A 20 kg battery slides sideways into a rover and is kept there by a removable end stop. Two of these lugs hold the stop, so 80 are needed a year. Each stands on a 25 mm square steel frame rail. The stop's foot is 26 mm wide and 26 mm high, and bears on the lug's outboard face, which lies 2 mm inboard of the rail's centreline. An M6 screw comes in level from outboard, 21 mm above the rail, through the middle of the foot. The battery tray's edge passes 18 mm to one side of the screw's axis. On bumps the battery may push outward with three times its weight, shared by both lugs: 294 N each. A technician works the screw through a hatch with one hand.

With one hand in a hatch, nobody can hold a nut behind the lug, so the lug carries the thread itself. That sets the thickness: 6 mm gives M6 one diameter of thread. S235 plate is laser-cut and welds straight to the rail.

The lug is 26 mm wide like the foot, which leaves 5 mm to the tray's edge. It is 34 mm high, so its top ends level with the foot. The pull acts 21 mm above the weld: 294 x 21 = 6.2 N m on 26 x 6² / 6 = 156 mm³, or 40 MPa. No gusset is needed. The hole is tapped from a template after welding, so both lugs line up with the stop, and the lug is coated with the frame.

The model, in CadQuery:

```python
"""Stop lug. Stands on the left bottom rail, about its screw: y points up from the rail, and the outboard face lies on z = 0."""

import cadquery as cq

SKIN = 1.5
TUBE = 25
FLOOR_Z = 115
NUT_HEAD = 1
KEEL_Z = FLOOR_Z + 2 * SKIN
TRAY_T = 2
RUNNER = (520, 25, 3)
STOP_H = 26
LUG_W = 26
LUG_T = 6
SHELF_Z = KEEL_Z + TUBE + NUT_HEAD
BATTERY_Z = SHELF_Z + TRAY_T + RUNNER[2]
STOP_Z = BATTERY_Z + 2 + STOP_H / 2
LUG_H = STOP_Z + STOP_H / 2 - KEEL_Z - TUBE

lug = (
    cq.Workplane("XY")
    .moveTo(0, STOP_H / 2 - LUG_H / 2)
    .rect(LUG_W, LUG_H)
    .moveTo(0, 0)
    .circle(6 / 2)
    .extrude(-LUG_T)
)

result = lug
```
